A robot's wrist camera sits in a plastic hood whose open front must be closed round the lens, against swarf and stray light. With the lens axis as datum, the hood's edge is a rectangle of 108 × 88 mm, 2.5 mm thick with 12 mm outer corners, its centre 10 mm to the left and 18 mm up; the lens is 30 mm across, and two 8 mm spacers pass 15 mm to either side and 19 mm below. A ring light on those spacers leaves 1.94 mm in front of the hood's edge; there is no load, and the yearly need is 100.

The stock is aluminium sheet, 5052, 1 mm thick, cut flat by laser. It needs no bend and no thread. The gap of 1.94 mm sets the thickness. Paint on both faces takes about 0.1 mm of it and the glue as much again, and the hood, printed and 66 mm deep, can take 0.3 mm more by its own error: 0.5 mm in all. Sheet of 1.9 mm would leave only 0.04 mm for that, and sheet of 1.5 mm 0.44 mm, so the ring light could bear on the plate and not on its spacers. Sheet of 1 mm leaves 0.94 mm, of which 0.44 mm stays free at worst.

The outline is 106 × 86 mm with 11 mm corners. It stays 1 mm inside the hood's edge all round, so a small error in bonding doesn't show as an overhang, and 1.5 mm of the hood's wall is left to bond to.

The spacers locate it: their holes are 8.2 mm, with 0.1 mm of play all round. The lens hole is 32 mm and keeps 1 mm clear, so the plate never touches the lens. Between lens hole and spacer holes 4 mm of metal remains.

Tumbling takes off the cut edges' burrs before the plate is painted black.

The part in FreeCAD (millimetres):

```python
"""Hood cover. It lies between the hood's edge and the ring light, and the spacers locate it.

The origin is on the axis of the robot's tool flange, and the lens axis stands at CAMERA_AT; z = 0 is the face on the hood's edge.
"""

import FreeCAD as App
import Part
from FreeCAD import Vector

HOOD_COVER_T = 1  # leaves room for paint, glue and the hood's error under the ring light
RUN = 0.2
HOOD_X = (-60, 48)
HOOD_Y = (40, 128)
HOOD_R = 12
HOOD_RIM = 1  # what the black cover leaves in sight of the hood's edge
CAMERA_AT = (4, 66)
LENS_D = 30
SPACER_D = 8
SPACERS_AT = ((-11, 47), (19, 47))

length, width = (b - a - 2 * HOOD_RIM for a, b in (HOOD_X, HOOD_Y))
part = Part.makeBox(length, width, HOOD_COVER_T, Vector(HOOD_X[0] + HOOD_RIM, HOOD_Y[0] + HOOD_RIM, 0))
corners = [e for e in part.Edges if abs(e.Vertexes[0].Z - e.Vertexes[1].Z) > HOOD_COVER_T / 2]
part = part.makeFillet(HOOD_R - HOOD_RIM, corners)

part = part.cut(Part.makeCylinder(LENS_D / 2 + 1, HOOD_COVER_T, Vector(*CAMERA_AT, 0)))
for x, y in SPACERS_AT:
    part = part.cut(Part.makeCylinder((SPACER_D + RUN) / 2, HOOD_COVER_T, Vector(x, y, 0)))

result = part
Part.show(result)
```
